In a sandwich ramp leaf, the side rail's glue bond stops short of the leaf's end. This piece carries the rail's share of the load on into the bottom skin.

- Datum: x from the leaf's middle, y from its outer edge.
- The rail covers the panel's edge from y = 4 to 20, and its bond ends at x = 492. From x = 520 outward, another piece's plug fills the strip up to y = 20.
- An end wedge starts at x = 616.
- The piece lies between a 0.46 mm aluminium skin and a 20 mm foam core, which can be recessed for it.
- With 1,226 N on the leaf at x = 492, the moment there is 228 N m.
- Each ramp has four such places, two of them mirror images of the others: 8,000 a year, preferably of one shape.

The load must leave a narrow strip under the rail and spread into a wide, thin skin without a sudden step. I use 6061-T6 sheet, 1.21 mm thick, laser-cut and bonded on both faces. It stays flat, so turning it over gives the other hand.

It starts at x = 390, which gives 102 mm of length within the rail's bond. Its back edge slants from y = 4 out to y = 52 at x = 460, so stiffness builds up gradually. At the end of the bond the front edge steps in to y = 20.3, clear of the plug, and that inside corner has a 30 mm radius to keep the peak stress down. From there it widens to y = 62 at x = 615, 1 mm short of the wedge. The tips are rounded to 0.8 mm.

The model, in FreeCAD:

```python
"""Bottom doubler."""

import FreeCAD as App
import Part
from FreeCAD import Vector

PLAY = 0.3
OUTER_EDGE, NOTCH_R = 4, 30
BORDER = 20
FIELD = BORDER + PLAY
NOTCH_X = 492
RUN_OUT_X = 506
WEDGE_X = 616
CORE_X = WEDGE_X - 1
DOUBLER_T = 1.21
DOUBLER_R = 30
OUTER_Y, BUTT_Y = 52, 62  # how far it reaches in from the leaf's edge: at the rail, and at the wedge
OUTER_BACK = [(390, OUTER_EDGE), (460, OUTER_Y)]  # a doubler's back is its edge toward the middle of the leaf
BOTTOM_BACK = [*OUTER_BACK, (CORE_X, BUTT_Y)]
ROOT_R = 0.8

# The notch in the core and the doublers
run_out = [(NOTCH_X, OUTER_EDGE), (RUN_OUT_X, FIELD)]


def fillet_corners(shape, radius, corners):
    """Round the upright edges at the given (x, y) corners."""
    edges = [
        e
        for e in shape.Edges
        if any(e.CenterOfMass.distanceToPoint(Vector(x, y, 0)) < 1e-3 for x, y in corners)
    ]
    return shape.makeFillet(radius, edges)


outline = [*run_out, (CORE_X, FIELD), *BOTTOM_BACK[::-1]]
points = [Vector(x, y, -DOUBLER_T / 2) for x, y in outline]
result = Part.Face(Part.makePolygon(points + points[:1])).extrude(Vector(0, 0, DOUBLER_T))
result = fillet_corners(result, NOTCH_R, [(RUN_OUT_X, FIELD)])
result = fillet_corners(result, DOUBLER_R, [(460, OUTER_Y)])
result = fillet_corners(result, ROOT_R, [OUTER_BACK[0], (CORE_X, FIELD), (CORE_X, BUTT_Y)])

Part.show(result)
```
